The friction joint of a desk microphone is closed at one end by this visible lid, which holds a wave spring squeezed to 2.8 mm, where it pushes back with 96 N and changes by 40 N for each millimetre. The lid seats on the flat end of a zinc drum about 23.7 mm across with a 15.1 mm bore, inside a relief 24.2 mm across in the neighbouring barrel collar, and four M1.6 screws with heads 3.2 mm across and 1.3 mm high enter the drum on an 18.8 mm circle, at 45 degrees to the barrel. Heads must not stand proud, the lid may add 2.5 mm to the drum, and the yearly need is 20,000.

The spring's force depends on where the lid sits, so the lid is a plain flat disc that the screws pull hard onto the drum, with nothing to adjust. It is die-cast in zinc and painted to match the drum.

The disc is 2.3 mm thick and tapers from 23.9 to 23.7 mm across. The taper is the mould's draft, and the larger end still clears the 24.2 mm relief by 0.15 mm all round. The outer edge is rounded 0.3 mm.

The screw seats are cast in, so no machining follows. They are 1.4 mm deep and sink the heads by 0.1 mm. That leaves 0.9 mm of zinc under each head. A quarter of the spring's force, 24 N, shears it at under 3 MPa. The through holes widen from 1.8 mm at the drum to 1.88 mm at the floor of the seats, also for draft.

The part in OpenSCAD (millimetres):

```openscad
// Cover.

$fn = 96;

DRUM_D = 24;
COVER_T = 2.3;
COVER_CIRCLE = 18.8;
COVER_SCREWS = [for (a = [45:90:315]) COVER_CIRCLE / 2 * [cos(a), sin(a)]];
HEAD_SEAT_D = 3.6;
HEAD_SEAT = 1.4;

RIM_FILLET = 0.3;
eps = 0.01;

module cover_blank() {
    bottom_r = DRUM_D / 2 - 0.05;
    top_r = DRUM_D / 2 - 0.15;
    draft = atan((bottom_r - top_r) / COVER_T);

    // centre of the rim fillet, tangent to the top and the drafted side
    fillet_z = COVER_T - RIM_FILLET;
    fillet_x = bottom_r - fillet_z * tan(draft) - RIM_FILLET / cos(draft);
    steps = 16;

    rotate_extrude()
        polygon(concat(
            [[0, 0], [bottom_r, 0]],
            [for (i = [0:steps])
                let (a = draft + (90 - draft) * i / steps)
                [fillet_x + RIM_FILLET * cos(a), fillet_z + RIM_FILLET * sin(a)]],
            [[0, COVER_T]]
        ));
}

module head_seat() {
    translate([0, 0, COVER_T - HEAD_SEAT])
        cylinder(h = HEAD_SEAT + eps, r1 = HEAD_SEAT_D / 2 - 0.1, r2 = HEAD_SEAT_D / 2);
}

module screw_hole() {
    translate([0, 0, -eps])
        cylinder(h = COVER_T + 2 * eps, r1 = 0.9, r2 = 1);
}

module cover() {
    difference() {
        cover_blank();
        for (p = COVER_SCREWS)
            translate(p) {
                head_seat();
                screw_hole();
            }
    }
}

cover();
```
